This piece ends a motor's tube and holds rear bearing and encoder; 100,000 a year. Distances run back from the mounting face.

The tube ends at 72: 56 mm bore, 60 mm square, corners recessed to 20 mm from the axis. Potting fills it to 70.2 at the wall and 71.3 further in, with a 31.9 mm bore and a key 9.7 mm wide on top. The bearing, 12 x 28 x 8, starts at 65.5, must float and carries 97 N radially. Behind it sits a 40 N wave washer, 27.5 mm across and 1.4 high, round it an O-ring 28 x 1.

The encoder's holder has a 17.9 mm spigot 1.5 long and three M2 screws, 20.5 mm out at 35, 145 and 270 degrees. The cover starts at 77, on a 55.2 mm gasket pressed to 0.6. Its M2.5 screws stand at (16, 26.5), M3 tie screws at (26.5, 16), each with quarter turns.

The bearing has to sit inside the potting, so the bracket reaches forward with a slim boss: 31.2 mm outside at its tip, round a 28 mm seat. Die-cast A380 gives that shape cheaply at this volume, and the spigot, seat and encoder pilot are turned in one chucking so that they share an axis.

The seat is a sliding fit. A groove 29.6 mm across squeezes the O-ring's 1 mm cord to 0.8, which stops the outer ring creeping. The washer rests on a floor at 74.9.

The spigot is 55.98 mm across and only 1.6 mm long, since the potting starts just ahead of it. A 10 mm gap in it takes the potting's key, so the bracket goes on one way.

The web is 2 mm thick. Under the M2 screws, ribs thicken it to 3.8 mm for thread. The encoder's face is sunk 0.6 mm below the cover's, which sets the gasket's squeeze.

The part in CadQuery (millimetres):

```python
"""Rear bracket."""

import math
import cadquery as cq

SIZE = 60
RECESS = 20  # from the axis to the walls of the corner recesses
RECESS_R = 6
LOBE_R = 2
LOBE = (26.5, 16)  # middle of a lobe; tie screws and cover screws take the lobes in turn
BORE = 56
FRAME_REAR = 72
COVER_FRONT = 77
CAST_DRAFT = 2
CORE_DRAFT = 3
CAST_R = 0.8
STOCK = 0.5  # on cast faces that are machined
LEAD_IN = 0.4
SPIGOT_LEAD_IN = 0.3
SPIGOT_PLAY = 0.02
GASKET_GAP = 0.6
REAR_SPIGOT = 1.6
REAR_SPIGOT_D = BORE - SPIGOT_PLAY
REAR_SPIGOT_BORE = 53.4
SPIGOT_GAP = 10  # takes the potting's key
REAR_BEARING = (12, 28, 8, 17.1)  # 6001, sealed, C3
REAR_BEARING_AT = 65.5
REAR_BOSS_D = 31.2
CREEP_GROOVE = (29.6, 1.5, 71.2)  # diameter, width, front flank
REAR_WEB = 74.4
WAVE = (21, 27.5, 0.3, 1.4)  # bore, outside, sheet, working height
ENCODER_FACE = COVER_FRONT - GASKET_GAP
ENCODER_PILOT = 18
GASKET_SEAT_D = 55.4
TAP_BOSS_D = 5.5
TAP_BOSS_AT = 72.6
TIE_HOLE = 3.4
HOLDER_SCREW_R = 20.5
HOLDER_SCREW_ANGLES = (35, 145, 270)  # uneven, so that holder and board fit one way only


def polar(r, angle):
    return r * math.cos(math.radians(angle)), r * math.sin(math.radians(angle))


def tan(angle):
    return math.tan(math.radians(angle))


def pinwheel(x, y):
    return [(x, y), (-y, x), (-x, -y), (y, -x)]


TIE_POINTS = pinwheel(*LOBE)
COVER_POINTS = pinwheel(*LOBE[::-1])
HOLDER_POINTS = [polar(HOLDER_SCREW_R, a) for a in HOLDER_SCREW_ANGLES]
WAVE_AT = REAR_BEARING_AT + REAR_BEARING[2]


def revolved(points):
    """A closed outline of (radius, z) or (radius, z, fillet) corners, revolved about z."""
    section = cq.Sketch().polygon([corner[:2] for corner in (*points, points[0])])
    for r, z, radius in (corner for corner in points if len(corner) == 3):
        section = section.reset().vertices(cq.selectors.NearestToPointSelector((r, z, 0))).fillet(radius)
    return cq.Workplane("XZ").placeSketch(section.reset()).revolve(360, (0, 0, 0), (0, 1, 0))


def body_outline(inset=0):
    """The square section with its four corner recesses."""
    inner = RECESS + 1
    return (
        cq.Sketch()
        .rect(SIZE - 2 * inset, SIZE - 2 * inset)
        .rarray(2 * RECESS + SIZE, 2 * RECESS + SIZE, 2, 2)
        .rect(SIZE + 2 * inset, SIZE + 2 * inset, mode="s")
        .reset()
        .vertices(">X or <X or >Y or <Y")
        .fillet(LOBE_R - inset)
        .reset()
        .vertices(cq.selectors.BoxSelector((-inner, -inner, -1), (inner, inner, 1)))
        .fillet(RECESS_R + inset)
        .reset()
    )


def cast_spigot(d, face, end):
    """A spigot that stands on `face`, with stock, draft and a rounded root."""
    r, below = d / 2 + STOCK, face - math.copysign(1, end - face)
    return revolved([(0, end), (r, end), (r + 0.12, face, 0.6), (r + 0.9, face), (r + 0.9, below), (0, below)])


REAR_SPIGOT_CUT = [(REAR_SPIGOT_D / 2 - SPIGOT_LEAD_IN, FRAME_REAR - REAR_SPIGOT), (REAR_SPIGOT_D / 2, FRAME_REAR - REAR_SPIGOT + SPIGOT_LEAD_IN), (REAR_SPIGOT_D / 2, FRAME_REAR)]
REAR_SEAT_CUT = [(REAR_BEARING[1] / 2 + LEAD_IN, REAR_BEARING_AT), (REAR_BEARING[1] / 2, REAR_BEARING_AT + LEAD_IN), (REAR_BEARING[1] / 2, WAVE_AT + WAVE[3]),
                 (ENCODER_PILOT / 2, WAVE_AT + WAVE[3]), (ENCODER_PILOT / 2, ENCODER_FACE - LEAD_IN)]
ENCODER_FACE_CUT = [(GASKET_SEAT_D / 2, COVER_FRONT), (GASKET_SEAT_D / 2, ENCODER_FACE), (ENCODER_PILOT / 2 + LEAD_IN, ENCODER_FACE), (ENCODER_PILOT / 2, ENCODER_FACE - LEAD_IN)]


def rear_bracket_casting():
    """As it leaves the die, which parts on the rear face."""
    face, back, spigot_end, boss_end = FRAME_REAR - STOCK, COVER_FRONT + STOCK, FRAME_REAR - REAR_SPIGOT - STOCK, REAR_BEARING_AT - STOCK
    floor = WAVE_AT + WAVE[3] - STOCK
    casting = (
        cq.Workplane("XY", origin=(0, 0, back))
        .placeSketch(
            body_outline(),
            body_outline((back - face) * tan(CAST_DRAFT)).moved(cq.Location((0, 0, face - back))),
        )
        .loft(ruled=True)
    )
    casting = casting.union(cast_spigot(BORE, face, spigot_end))
    # The spigot is open at the top, where the potting's key clocks the bracket
    half_gap = SPIGOT_GAP / 2
    half_mouth = half_gap + (face - spigot_end) * tan(CORE_DRAFT)
    casting = casting.cut(
        cq.Workplane("XZ", origin=(0, BORE / 2, 0))
        .polyline([(-half_gap, face), (half_gap, face), (half_mouth, spigot_end), (-half_mouth, spigot_end)])
        .close()
        .extrude(5, both=True)
    )
    root = REAR_BOSS_D / 2 + (REAR_WEB - boss_end) * tan(CAST_DRAFT)
    casting = casting.union(revolved([(0, boss_end), (REAR_BOSS_D / 2, boss_end), (root, REAR_WEB), (0, REAR_WEB)]))
    casting = casting.cut(revolved([(REAR_BOSS_D / 2, boss_end), (root, REAR_WEB, CAST_R), (REAR_SPIGOT_BORE / 2 - 0.3, REAR_WEB, CAST_R), (REAR_SPIGOT_BORE / 2, spigot_end), (REAR_SPIGOT_BORE / 2, boss_end)]))
    # Ribs that take the encoder's screws
    rib = (
        cq.Workplane("XY", origin=(0, 0, REAR_WEB))
        .center(HOLDER_SCREW_R + 0.5, 0)
        .rect(12, TAP_BOSS_D)
        .extrude(TAP_BOSS_AT - REAR_WEB, taper=CORE_DRAFT)
    )
    for angle in HOLDER_SCREW_ANGLES:
        casting = casting.union(rib.rotate((0, 0, 0), (0, 0, 1), angle))
    seat, hole = REAR_BEARING[1] / 2 - STOCK, ENCODER_PILOT / 2 - STOCK
    return casting.cut(revolved([(0, boss_end), (seat + 0.2, boss_end), (seat - 0.3, floor, CAST_R), (hole + 0.1, floor), (hole - 0.1, back), (0, back)]))


clear, spigot_end = SIZE, FRAME_REAR - REAR_SPIGOT
bracket = rear_bracket_casting()
bracket = bracket.cut(revolved([(REAR_SPIGOT_BORE / 2 - 1, spigot_end), *REAR_SPIGOT_CUT, (clear, FRAME_REAR), (clear, spigot_end - 1), (REAR_SPIGOT_BORE / 2 - 1, spigot_end - 1)]))
bracket = bracket.cut(revolved([(0, REAR_BEARING_AT - 1), (clear, REAR_BEARING_AT - 1), (clear, REAR_BEARING_AT), *REAR_SEAT_CUT, *ENCODER_FACE_CUT[-2::-1],
                                (clear, COVER_FRONT), (clear, COVER_FRONT + 1), (0, COVER_FRONT + 1)]))
bracket = bracket.cut(cq.Workplane("XY", origin=(0, 0, CREEP_GROOVE[2])).circle(CREEP_GROOVE[0] / 2).extrude(CREEP_GROOVE[1]))
for points, d in ((TIE_POINTS, TIE_HOLE), (COVER_POINTS, 2.5), (HOLDER_POINTS, 2)):  # clear for M3; tapped M2.5 and M2
    bracket = bracket.cut(
        cq.Workplane("XY", origin=(0, 0, FRAME_REAR)).pushPoints(points).circle(d / 2).extrude(COVER_FRONT - FRAME_REAR)
    )

result = bracket
```
